- This is the tapering port length of the rim round a towed sonar body, between the side rim and the stern rim.
- Datum: the outer corner where it meets the side rim, which runs fore and aft. The outer corner at the stern rim, which runs athwartships, is 770 mm aft and 143 mm inboard.
- Both rims are 70 x 70 x 6 mm stainless 316 angle, one leg flat at the bottom and pointing inward, the other upright outside.
- A foam body's edge rests on the flat leg. Two 50 mm beams carry it from below, 30 and 330 mm aft.
- An M10 bolt for the deck's earth lead comes in from outside, 380 mm along and 40 mm above the underside.
- Load: 2.4 kN, spread from the second beam to the stern, during a lift.
- Seawater. Two a year.

The foam's seat and the upright edge have to run on without a step, so the piece continues its neighbours' 70 x 70 x 6 angle in 316. It is sawn to 783 mm along the outside.

Each mitre takes half the turn, so that both cut faces have the same outline and weld all round. The turn at the side rim is 10.5 degrees, which gives a cut of 5.25; at the stern it is 79.5, which gives 39.75.

Taken as a cantilever behind the second beam, it bends with 2.4 kN x 224 mm = 538 N m. The angle's section modulus is about 7,500 mm3, so it carries 72 MPa against a yield of 205.

The earth bolt's thread is cut straight into the upright leg, which gives M10 four turns. No nut is needed on the foam's side.

CAD program (CadQuery, mm):

```python
"""Port quarter.

The origin is the kink: the outer corner at the side rim, on the underside. X runs along the outside towards the stern, Y inboard and Z up; so AFT, a direction of the whole vehicle, points inboard here.
"""

from math import cos, radians, tan
import cadquery as cq

RIM_W, RIM_H, RIM_WALL = 70, 70, 6
RIM_Z = 370
KINK_Y = 2520
STERN_Y = 3290
TAPER = 10.5
QUARTER_L = (STERN_Y - KINK_Y) / cos(radians(TAPER))
RIM_BOLT_AT, RIM_BOLT_Z = 380, 410  # from the kink; the deck's earth lead is bolted on here
RIM_BOLT_D = 10

start = TAPER / 2
end = TAPER / 2 - 45

# The bar's outline from above, with both mitres
plan = (
    cq.Workplane("XY")
    .polyline([
        (0, 0),
        (QUARTER_L, 0),
        (QUARTER_L + RIM_W * tan(radians(end)), RIM_W),
        (RIM_W * tan(radians(start)), RIM_W),
    ])
    .close()
    .extrude(RIM_H)
)

bolt_hole = (
    cq.Workplane("XZ", origin=(RIM_BOLT_AT, 0, RIM_BOLT_Z - RIM_Z))
    .circle(RIM_BOLT_D / 2)
    .extrude(-RIM_WALL)
)

piece = (
    cq.Workplane("YZ", origin=(-RIM_W, 0, 0))
    .polyline([(0, 0), (RIM_W, 0), (RIM_W, RIM_WALL), (RIM_WALL, RIM_WALL), (RIM_WALL, RIM_H), (0, RIM_H)])
    .close()
    .extrude(QUARTER_L + 2 * RIM_W)
    .intersect(plan)
    .cut(bolt_hole)
)

result = piece
```
